When a key is fully in, this part couples a lock's plug to its cam. x runs along the axis from the cam's middle, positive toward the key.

- Plug: end at x = 2.7; slot 4.1 mm wide, its middle 0.45 off the axis, round a Ø6.4 pocket with its floor at x = 9.
- Cam: wall face at x = 2, with a matching slot 11.4 across. A second slot, 3.2 wide, must not accept the slider.
- Pusher: Ø2.5 stem through the middle, with an E-clip holding the slider's front at x = 2.55. Its Ø6.2 button has its front at x = 8.2. The key moves it 2 mm toward the cam.
- A spring, Ø4 outside, needs 3.5 to 4.2 mm between slider and button at rest.
- The spindle's dogs can hold the front at x = 2.4 while the button is forward.
- 2.5 N m; 100,000 a year.

The slider must leave the plug far enough to drive the cam, yet stay guided. Its front moves from 2.55 to 0.55 mm, which puts 1.45 mm into the cam.

The hub is 6.2 mm across and only 1.8 mm thick, leaving 3.85 mm for the spring. At full stroke the hub is wholly outside the plug. I therefore run the two wings on behind it, to 4.3 mm in all, and 2.15 mm of them stays in the plug's slot. The space between them is 6.4 mm across, because the button comes forward between them when the dogs hold the slider back.

The wings are 3.9 mm thick and 11.2 mm across, too thick for the cam's other slot. Their 0.45 mm offset stops them entering half a turn out. At 2.5 N m they bear at about 100 MPa, so I use sintered stainless steel. The shape has no undercuts and is pressed along its axis.

CAD program (OpenSCAD, mm):

```openscad
/*
Slider. The wings run on behind the hub, and stay in the plug's slot when their fronts are in the cam.

Here x = 0 is the slider's front, not the cam's middle.
*/

$fn = 96;

BORE_D = 13;
EDGE = 0.3;  // radius of the wings' edges
HUB_D = 6.2;
HUB_L = 1.8;
SLIDER_L = 4.3;
WING_SPAN = 11.2;
WING_T = 3.9;
WING_Y = 0.45;
PLAY = 0.2;
STEM_BORE = 2.65;
eps = 0.01;

// A tongue across the axis: the slider's wings.
module wings(thickness, offset) {
    intersection() {
        circle(d = WING_SPAN);
        translate([offset, 0]) square([thickness, BORE_D], center = true);
    }
}

module hub() {
    cylinder(d = HUB_D, h = SLIDER_L);
}

module slider() {
    rotate([90, 0, 90])
        difference() {
            union() {
                linear_extrude(SLIDER_L)
                    offset(r = EDGE) offset(delta = -EDGE)
                        wings(WING_T, WING_Y);
                hub();
            }
            translate([0, 0, -eps]) cylinder(d = STEM_BORE, h = SLIDER_L + 2 * eps);
            translate([0, 0, HUB_L]) cylinder(d = HUB_D + PLAY, h = SLIDER_L - HUB_L + eps);
        }
}

slider();
```
